Between the two chambers of a rotary vane vacuum pump stands a plate that parts them, carries both rotors and passes gas and oil on. Positions are (right, up) in mm from the shaft.
- Steel journals of 24.97 mm enter from both sides, 20 mm long from behind and 12.5 mm from in front. They need 0.03 mm of clearance and pressure oil.
- The rear journal, slotted over its last 8 mm, carries up to 530 N at 1,400 rpm.
- Gas arrives from behind at (−30, 32) and must leave in front at (40, 30).
- Both chambers are 118 wide, from 58 above to 71 below the shaft, with 90 mm bores centred at (0, −9). The rear one brings its own seal; the front one has none.
- M6 tie rods pass at (±52, 51) and (±40, −49), and 8 mm dowels locate at (−50.5, 36) and (28, −58.5).
- An oil gallery crosses at (−8, −61).
- Oil at about 75 °C. 3,000 a year.

Both journals run in one 25 mm bore straight through the plate, so the two rotors line up without adjustment. The plate is 33 mm thick: 20 and 12.5 mm of journal, with 0.5 mm between them.

It is sand-cast iron, which runs against oiled steel without a bush. Without the rear journal's slotted end, the bearing pressure is 530 / (25 × 12) = 1.8 MPa. Both faces are ground, because they also close the chambers and the rotors turn against them.

The gas has to change sides as it passes. A 14 mm hole goes in from each face, 21 mm deep, and a 14.5 mm drilling from the right-hand edge joins them. It runs 28 mm above the shaft and leaves 8 mm of iron over the bearing. Its mouth is threaded M16×1.5 for a plug.

Oil takes a 5 mm drilling from the bottom edge, which crosses the gallery and ends in the bearing; a plug closes it too. The front face has an O-ring groove, 2.6 × 1.5 mm, round bore, ports and gallery.

CAD program (CadQuery, mm):

```python
"""Centre plate."""

from math import acos, atan2, cos, dist, pi, radians, sin, tan
import cadquery as cq

SAND_DRAFT = 1
JOINT_ROOM = 1.5
JOINT_GROOVE = 2.6
ECC = 9
BEARING = 25
CENTRE_T = 33
STACK_W = 118
STACK_TOP = 58
STACK_LOW = -71
STACK_R = 50
TIES = [(s * x, v) for x, v in ((52, 51), (40, -49)) for s in (-1, 1)]
DOWELS = [(-50.5, 36), (28, -58.5)]  # uneven, so that no plate goes on the wrong way round
STAGE_DOWEL_D = 8
DOWEL_PUSH = 0.01
INTAKE, DISCHARGE, TRANSFER_V, TRANSFER_L, GALLERY = (40, 30), (-30, 32), 28, 90, (-8, -61)  # oil enters the bearings on their unloaded side
STAGE_TRACK = [((0, -ECC), 49.5), (INTAKE, 14), (DISCHARGE, 12), ((0, -ECC), 49.5), (GALLERY, 5)]  # arcs of a stage's O-ring, anticlockwise


def stage_track(w, grow=0):
    """What a stage's O-ring encloses: it lies like a belt round bore, ports and oil gallery."""
    ahead = STAGE_TRACK[1:] + STAGE_TRACK[:1]
    leaves = [atan2(b[1] - a[1], b[0] - a[0]) - acos((r - s) / dist(a, b)) for (a, r), (b, s) in zip(STAGE_TRACK, ahead)]
    track = cq.Workplane("XY", origin=(0, 0, w))
    for i, ((x, y), r) in enumerate(STAGE_TRACK):
        start = leaves[i - 1]
        sweep = (leaves[i] - start) % (2 * pi)
        first, middle, last = [
            (x + (r + grow) * cos(a), y + (r + grow) * sin(a)) for a in (start, start + sweep / 2, start + sweep)
        ]
        track = track.lineTo(*first) if i else track.moveTo(*first)
        track = track.threePointArc(middle, last)
    return track.close()


def joint_groove(w):
    outer = stage_track(w, JOINT_GROOVE / 2).extrude(-JOINT_ROOM)
    inner = stage_track(w, -JOINT_GROOVE / 2).extrude(-JOINT_ROOM)
    return outer.cut(inner)


def stack_blank(t):
    """The outline of plates and stators, drafted both ways from the middle."""
    above = (
        cq.Workplane("XY")
        .box(STACK_W + 10, 10, t + 10, centered=(True, False, True))
        .translate((0, STACK_TOP, t / 2))
    )
    return (
        cq.Workplane("XY", origin=(0, 0, t / 2))
        .moveTo(-STACK_W / 2, STACK_TOP + 2.5)
        .vLineTo(STACK_LOW + STACK_R)
        .tangentArcPoint((STACK_R, -STACK_R))
        .hLine(STACK_W - 2 * STACK_R)
        .tangentArcPoint((STACK_R, STACK_R))
        .vLineTo(STACK_TOP + 2.5)
        .close()
        .extrude(t / 2, both=True, taper=SAND_DRAFT)
        .cut(above)
    )


plate = stack_blank(CENTRE_T).cut(joint_groove(CENTRE_T))

# tie rods, dowels, bearing and oil gallery
front = cq.Workplane("XY", origin=(0, 0, CENTRE_T))
for places, d in (
    (TIES, 6.6),
    (DOWELS, STAGE_DOWEL_D + DOWEL_PUSH),
    ([(0, 0)], BEARING),
    ([GALLERY], 4),
):
    plate = plate.copyWorkplane(front).pushPoints(places).hole(d, CENTRE_T + 1)

# oil feed, tapped for its plug
plate = (
    plate.copyWorkplane(cq.Workplane("XZ", origin=(0, STACK_LOW, 0)))
    .pushPoints([(GALLERY[0], CENTRE_T / 2)])
    .cboreHole(5, 6, 9, 65)
)

# transfer entry and exit
entry = cq.Workplane("XY").moveTo(*DISCHARGE).circle(14 / 2).extrude(21)
leaving = front.moveTo(*INTAKE).circle(14 / 2).extrude(-21)

# transfer passage: thread, tap drill and drill point
core_r = 14.5 / 2
end = STACK_W / 2 - TRANSFER_L
passage = (
    cq.Workplane("XY", origin=(0, TRANSFER_V, CENTRE_T / 2))
    .polyline([
        (STACK_W / 2, 0),
        (STACK_W / 2, 16 / 2),
        (STACK_W / 2 - 13, 16 / 2),
        (STACK_W / 2 - 13, core_r),
        (end, core_r),
        (end - core_r / tan(radians(118 / 2)), 0),
    ])
    .close()
    .revolve(360, (0, 0, 0), (1, 0, 0))
)

result = plate.cut(entry).cut(leaving).cut(passage)
```
